We need 40 housings a year for the back of a horizontal stepper motor, where ten thin leads are soldered to two upright M12 panel sockets; the motor hangs far out from its pivot, so weight counts. From the motor's back face, on its axis, a 44 mm neck stands out 4.6 mm and a 27.2 mm lead outlet 8 mm, while four M3 threads, 8 mm deep and topped by 5 mm spacers, lie on a 59 mm circle, the first 31 degrees above horizontal on the platform's side. Each socket has an M16 x 1.5 thread 8 mm long with 3 mm solder cups below it, and a 17 mm cap turned by fingers that ends 13.5 mm above its seat; a flat lid on countersunk M2.5 screws will close the housing, and all this must stay within 90 mm behind the motor and 75 mm above its axis, in room air.

Forty a year do not pay for a mould, so the box is milled from 6061, with a thick roof and thin walls in one piece, and anodised black. It measures 69 x 78 x 34 mm and is open at the back, where a soldering iron can reach the cups.

The roof is 8 mm thick to give the sockets their whole thread. The other walls are only 2.5 mm, to save weight. The sockets stand 33 mm apart, which leaves 16 mm between the caps for fingers. The roof's top is 47 mm above the motor's axis, so about 22 mm remain between cups and lead outlet for bending the leads.

The floor is 3 mm thick, so M3 x 12 screws pass it and the spacers and still grip 4 mm. Its 28 mm hole clears the outlet by 0.4 mm all round. The upper lid screws go into the solid roof; the lower two need corner bosses, which leave 2 mm of metal round each thread.

The part in CadQuery (millimetres):

```python
"""Connector box. Origin on the motor's axis at the floor's outer face, 5 mm behind the motor's back face; x points backward, y to the platform, z up. Open at the back."""

from math import hypot, radians, sqrt, tan
import cadquery as cq

PITCH = {2: 0.4, 2.5: 0.45, 3: 0.5, 4: 0.7, 5: 0.8, 6: 1, 8: 1.25}
TAP_DRILL = {2: 1.6, 2.5: 2.05, 3: 2.5, 4: 3.3, 5: 4.2, 8: 6.8}
TAP_DEPTH = {2: 5, 2.5: 7, 3: 8, 4: 8.5, 5: 7.5, 8: 12}
CLEAR = {2: 2.4, 2.5: 2.9, 3: 3.4, 4: 4.5, 5: 5.5}
DRILL_POINT = 118
BOX_L, BOX_FRONT, BOX_BACK, BOX_DOWN, BOX_UP = 34, 31, 38, 31, 47
BOX_WALL, BOX_ROOF, BOX_FLOOR, BOX_BOSS, BOX_FILLET, LID_SCREW_IN = 2.5, 8, 3, 6.5, 4.1, 3.8
BOX_CIRCLE = 59
BOX_SCREW_ANGLE = 31
LEAD_HOLE_D = 28
SOCKET_IN = 15.5
SOCKET_SPACING = 33
SOCKET_THREAD = 16
SOCKET_Y = [(BOX_BACK - BOX_FRONT + side * SOCKET_SPACING) / 2 for side in (-1, 1)]
LID_SCREWS = [(y, z) for y in (LID_SCREW_IN - BOX_FRONT, BOX_BACK - LID_SCREW_IN) for z in (LID_SCREW_IN - BOX_DOWN, BOX_UP - LID_SCREW_IN)]


def point_depth(d):
    return d / 2 / tan(radians(DRILL_POINT / 2))


def drill_depth(d):
    """A blind thread is drilled three pitches deeper than it is tapped."""
    return TAP_DEPTH[d] + 3 * PITCH[d]


def tapped_hole(d):
    """A tapped hole on the x axis, sunk from the open end of the box."""
    core, depth, drilled = TAP_DRILL[d], TAP_DEPTH[d], drill_depth(d)
    return (
        cq.Workplane("XY")
        .polyline([
            (BOX_L, 0),
            (BOX_L, d / 2),
            (BOX_L - depth, d / 2),
            (BOX_L - depth, core / 2),
            (BOX_L - drilled, core / 2),
            (BOX_L - drilled - point_depth(core), 0),
        ])
        .close()
        .revolve(360, (0, 0), (1, 0))
    )


def box_pocket():
    """The pocket runs around the two lower lid screw bosses."""
    left, right = BOX_WALL - BOX_FRONT, BOX_BACK - BOX_WALL
    bottom, top = BOX_WALL - BOX_DOWN, BOX_UP - BOX_ROOF
    y0, y1 = LID_SCREW_IN - BOX_FRONT, BOX_BACK - LID_SCREW_IN
    z0 = LID_SCREW_IN - BOX_DOWN

    # Fillet centres and tangent points, measured from a boss's centre
    inset = BOX_WALL + BOX_FILLET - LID_SCREW_IN
    along = sqrt((BOX_BOSS / 2 + BOX_FILLET) ** 2 - inset**2)
    scale = BOX_BOSS / 2 / hypot(along, inset)
    far, near = along * scale, inset * scale

    return (
        cq.Workplane("YZ", origin=(BOX_FLOOR, 0, 0))
        .moveTo(y0 + along, bottom)
        .lineTo(y1 - along, bottom)
        .tangentArcPoint((y1 - far, z0 + near), relative=False)
        .tangentArcPoint((y1 - near, z0 + far), relative=False)
        .tangentArcPoint((right, z0 + along), relative=False)
        .lineTo(right, top - BOX_FILLET)
        .tangentArcPoint((right - BOX_FILLET, top), relative=False)
        .lineTo(left + BOX_FILLET, top)
        .tangentArcPoint((left, top - BOX_FILLET), relative=False)
        .lineTo(left, z0 + along)
        .tangentArcPoint((y0 + near, z0 + far), relative=False)
        .tangentArcPoint((y0 + far, z0 + near), relative=False)
        .tangentArcPoint((y0 + along, bottom), relative=False)
        .close()
        .extrude(BOX_L)
    )


box = (
    cq.Workplane("XY", origin=(0, -BOX_FRONT, -BOX_DOWN))
    .box(BOX_L, BOX_FRONT + BOX_BACK, BOX_DOWN + BOX_UP, centered=False)
    .cut(box_pocket())
)

lead_hole = cq.Workplane("YZ").circle(LEAD_HOLE_D / 2).extrude(BOX_FLOOR)
floor_holes = (
    cq.Workplane("YZ")
    .polarArray(BOX_CIRCLE / 2, BOX_SCREW_ANGLE, 360, 4)
    .circle(CLEAR[3] / 2)
    .extrude(BOX_FLOOR)
)
box = box.cut(lead_hole).cut(floor_holes)

for y, z in LID_SCREWS:
    box = box.cut(tapped_hole(2.5).translate((0, y, z)))

socket_holes = (
    cq.Workplane("XY", origin=(0, 0, BOX_UP))
    .pushPoints([(SOCKET_IN, y) for y in SOCKET_Y])
    .circle(SOCKET_THREAD / 2)
    .extrude(-BOX_ROOF)
)
box = box.cut(socket_holes)

result = box
```
